We need a pane through which users can see the needle at work in a sample chamber kept at 8 °C. The room may be at 30 °C and 50 % humidity, and the pane must stay free of dew outside. It should also keep strong light off the samples.

The pane is bonded to the back of a frame whose opening is 234 mm wide. Taking the opening's top edge as zero, the drawer faces below the pane end at -96.5. The frame's back is 238.8 mm wide and ends at +10.9, flush with the wall round it. A cover over the drawers stands 3 mm behind the frame, between -96 and -94, and the pane should close against its front edge. 1,500 a year.

Dark clear acrylic dims the light and still shows the needle. A flat pane needs no mould, so it is laser cut from 3 mm sheet, which just fills the space in front of the drawer cover.

At 238 x 105 mm it laps the opening by 2 mm at each side and 10 mm at the top, for the adhesive, and ends 0.4 mm inside the frame's back at each side. Its lower edge lies at -95: 1.5 mm above the drawer faces, yet low enough to meet the cover's edge. The corners have a 1 mm radius.

With 8 W/m²K on both faces and 0.003 / 0.19 = 0.016 m²K/W in the sheet, the outside stays at 19.7 °C. The dew point is 18.4 °C, so a single pane will just do.

CAD program (OpenSCAD, mm):

```openscad
// Window, seen from the front. x runs from the opening's middle, y from the bench: the opening's top edge, the brief's zero, lies at y = 421.

$fn = 96;

FRAME_Z = [179, 434];
OPENING_W = 234;
DRAWER_Z = [268, 324];
PANE = 3;

function about(middle, size) = [middle - size / 2, middle + size / 2];

// A rounded rectangle drawn along z.
module slab(u, v, depth, radius) {
    linear_extrude(depth)
        translate([u[0] + radius, v[0] + radius])
            offset(r = radius)
                square([u[1] - u[0] - 2 * radius, v[1] - v[0] - 2 * radius]);
}

slab(about(0, OPENING_W + 4), [DRAWER_Z[1] + 2, FRAME_Z[1] - 3], PANE, 1);
```
